Between the two drawers of a dressing table stands a wall that props the top at mid-span and carries a runner on each face. Datum: middle of its lower edge, with y = 0 midway between the case's front and rear edges; z is up.

Floor and top are 146 mm apart. The case's front edge is at y = -198, and the back panel's inner face at y = 183. The top sends down cam pins at y = ±136, their cams 34 mm below it, and 8 mm dowels at y = ±104. The floor has dowels at y = ±136 and screws at y = ±104. Screws come through the back at z = 41, 73 and 105; the middle one holds an anti-tip strap that may pull with 150 N.

Each runner has three 3.5 x 12 screws at z = 26, on a 96 mm pitch. Its holes allow the first to lie at y = -145 or -113. The top brings 250 N. Quantity: 5,000 a year.

Two runners back to back are the problem here. Their 12 mm screws would meet inside a 15 mm wall if they shared positions. The runners' holes offer two rows, so I put one track's screws at y = -145, -49 and 47, and the other's at -113, -17 and 79. No two are closer than 32 mm. All six pilots go right through, so one face is bored and serves both tracks.

The wall is 15 mm MDF, 381 mm long and 146 mm high, and ends at the back panel. The 250 N from the top presses on its edge, which is far stronger than that. Two cams lie in 12 mm deep bores, both in the right face, so they are turned from one bay.

Three pilots, 27 mm deep, enter the rear edge for the back and strap screws. The board is sawn, painted, bored from one face on a router, and drilled in its edges in a jig.

The part in FreeCAD (millimetres):

```python
"""Divider."""

import FreeCAD as App
import Part
from FreeCAD import Vector

DEPTH = 396
BOARD = 15
OPENING_H = 146
CAM_Y = 136
SYSTEM = 32  # pitch of the 32 mm cabinet system
INNER_Y = CAM_Y - SYSTEM  # the upper dowels and the lower screws; the lower dowels lie under the cams
BACK_FIXING_Z = (OPENING_H / 2 - SYSTEM, OPENING_H / 2 + SYSTEM)
CAM_SETBACK = 34
CAM_BORE = (15, 12)
PIN_BORE = (8, CAM_SETBACK)
DOWEL_IN_EDGE = (8.1, 21)
PANEL_PILOT = (2.8, 27)
TRACK_PILOT = (2.5, 11)
FRONT_H = 142
BOX_RISE = 12
FRONT_Z = FRONT_H / 2 - BOX_RISE
SHUT_Y = BOARD - DEPTH / 2
RUN_HIGH = 1  # a drawer runs this far above the middle of its opening, and sinks as it shuts
RUNNER_Z = OPENING_H / 2 - FRONT_Z + RUN_HIGH
RUNNER_L = 300
STEEL = 1
ROLLER_D = 18
REAR_ROLLER = (RUNNER_L - STEEL - ROLLER_D / 2, 11)
TRACK_SCREW_Y, STAGGER = (54, 150, 246), SYSTEM / 2  # left and right tracks use different holes of the 32 mm row, so their screws pass in the divider


def pair(size):
    return -size, size


def track_screws(hand):
    """Where a case track's screws lie along it."""
    return [y + hand * STAGGER for y in TRACK_SCREW_Y]


def bores(diameter, depth, points, direction):
    return [Part.makeCylinder(diameter / 2, depth, point, direction) for point in points]


divider = Part.makeBox(BOARD, DEPTH - BOARD, OPENING_H, Vector(-BOARD / 2, -DEPTH / 2, 0))

# cam bores and runner pilots
divider = divider.cut(
    bores(*CAM_BORE, [Vector(BOARD / 2, y, OPENING_H - CAM_SETBACK) for y in pair(CAM_Y)], Vector(-1, 0, 0))
)
divider = divider.cut(
    bores(
        TRACK_PILOT[0],
        BOARD,
        [Vector(BOARD / 2, SHUT_Y + y, RUNNER_Z + REAR_ROLLER[1]) for y in sorted(track_screws(1) + track_screws(-1))],
        Vector(-1, 0, 0),
    )
)

# cam pin bores and dowel holes in the top edge
divider = divider.cut(
    bores(*PIN_BORE, [Vector(0, y, OPENING_H) for y in pair(CAM_Y)], Vector(0, 0, -1))
    + bores(*DOWEL_IN_EDGE, [Vector(0, y, OPENING_H) for y in pair(INNER_Y)], Vector(0, 0, -1))
)

# dowel holes and screw pilots in the bottom edge
divider = divider.cut(
    bores(*DOWEL_IN_EDGE, [Vector(0, y, 0) for y in pair(CAM_Y)], Vector(0, 0, 1))
    + bores(*PANEL_PILOT, [Vector(0, y, 0) for y in pair(INNER_Y)], Vector(0, 0, 1))
)

# screw pilots in the back edge
divider = divider.cut(
    bores(
        *PANEL_PILOT,
        [Vector(0, DEPTH / 2 - BOARD, z) for z in (*BACK_FIXING_Z, OPENING_H / 2)],
        Vector(0, -1, 0),
    )
)

result = divider
Part.show(result)
```
